A ring weight of 140 g hangs over the weighing cell of our balance until the balance checks its span. The fork holds it and sets it down. Datum is the fork's pivot, a 3 mm pin along x; y points to the weight, z up.

The pin sits between cheeks 40.6 mm apart. A cam 6 mm wide, at x -18 to -12, touches the fork from below at y 24. Its top is at z -10 when the weight is parked and 1.6 mm lower when it is set down.

The parked weight, 52 mm across, is centred at y 60 with its underside at z 7.2. That face has two 90° conical seats, 4.4 mm across, at x ±19.25, y 68. A spring presses on the weight at y 60; with it the fork carries 3.7 N. The weight comes to rest after 2 mm, and the fork must then be at least 1 mm clear. It must return the weight to the same place and leave nothing on it. The cell, 24 mm wide, starts at y 49 and rises to z 1.2. 3,000 a year.

The cam's stroke of 1.6 mm becomes 1.6 x 60 / 24 = 4 mm at the weight. The weight rests after 2 mm and the fork sinks on, until its tips are more than 1 mm clear.

The fork is a channel of 1.5 mm stainless steel, laser cut and bent. It needs no coating, which could rub off on the weight and change its mass.

The web joins the two sides over the cam and stops at y 38, 11 mm before the cell. From there two arms run on, one along each side of the cell with 6.5 mm to spare. They are 7 mm high. Where they leave the web, the load gives 3.7 x 22 / 2 / 12.25 = 3.3 MPa in each.

Each arm has two rounded tips. The rear pair enters the conical seats and draws the weight to the same place each time. The front pair, at y 52, only supports the flat underside. The spring presses between the pairs, so the weight cannot tip.

The pivot holes are drilled in line after bending, gauged from the web on which the cam acts.

CAD program (FreeCAD, mm):

```python
"""Fork."""

import math

import FreeCAD as App
import Part
from FreeCAD import Vector

SIDES = (-1, 1)
RIGHT = Vector(1, 0, 0)
PAN_Y = 186
CELL_Z = 14
CELL_H = 44
POST_Z = CELL_Z + CELL_H
SEAT_H = 4
WEIGHT_LIFT = 2
DIMPLE = 2.2
WEIGHT_Z = POST_Z + SEAT_H + WEIGHT_LIFT
LIFT_T = 1.5
CAM_Z = 36
CAM_D = 20
THROW = 0.8
FORK_W, FORK_DROP, FORK_WEB, FORK_TIP, TIP_Y = 40, 10, (-5, 38), 2, 8
PIVOT_Y, PIVOT_Z, PIVOT_D = 126, CAM_Z + CAM_D / 2 + THROW + FORK_DROP, 3
PIVOT_HOLE = PIVOT_D + 0.1


def rounded(width, y0, y1, z0, z1, r):
    """A box about x = 0, with its two lower edges along y rounded."""
    box = Part.makeBox(width, y1 - y0, z1 - z0, Vector(-width / 2, y0, z0))
    edges = [e for e in box.Edges
             if abs(e.CenterOfMass.z - z0) < 1e-6 and abs(abs(e.CenterOfMass.x) - width / 2) < 1e-6]
    return box.makeFillet(r, edges)


def fork_side():
    """One flange of the fork, about its pivot: a rest in front of the weight's centre, and a tip in its seat behind."""
    reach, under, root = PAN_Y - PIVOT_Y, WEIGHT_Z - PIVOT_Z, 2 * LIFT_T - FORK_DROP
    (y0, y1), r = FORK_WEB, FORK_TIP
    rest, rest_top = reach - TIP_Y, under
    tip, tip_top = reach + TIP_Y, under + DIMPLE + r - math.sqrt(2) * math.hypot(r, LIFT_T / 2)

    def line(*points):
        return Part.makePolygon([Vector(0, y, z) for y, z in points]).Edges

    def round_end(y, top):
        return Part.Arc(Vector(0, y + r, top - r), Vector(0, y, top), Vector(0, y - r, top - r)).toShape()

    edges = line((tip - r, tip_top - r), (tip - r, 2), (rest + r, 2), (rest + r, rest_top - r))
    edges.append(round_end(rest, rest_top))
    edges += line((rest - r, rest_top - r), (rest - r, 2), (10, 2), (5, 4.5), (y0, 4.5), (y0, root),
                  (y1, root), (y1, root + 2), (tip + r, root + 2), (tip + r, tip_top - r))
    edges.append(round_end(tip, tip_top))
    return Part.Face(Part.Wire(edges))


def channel(width, z, y0, y1, side):
    """A web of LIFT_T with its underside at z, and two flanges, left and right, that rise from its bends."""
    t, x = LIFT_T, (width - LIFT_T) / 2
    web = rounded(width, y0, y1, z, z + 3 * t, 2 * t).cut(rounded(width - 2 * t, y0, y1, z + t, z + 3 * t, t))
    flanges = [side.translated(Vector(s * x - t / 2, 0, 0)).extrude(Vector(t, 0, 0)) for s in SIDES]
    return web.multiFuse(flanges).removeSplitter()


part = channel(FORK_W, -FORK_DROP, *FORK_WEB, fork_side())
part = part.cut(Part.makeCylinder(PIVOT_HOLE / 2, FORK_W, Vector(-FORK_W / 2, 0, 0), RIGHT))

result = part
Part.show(result)
```
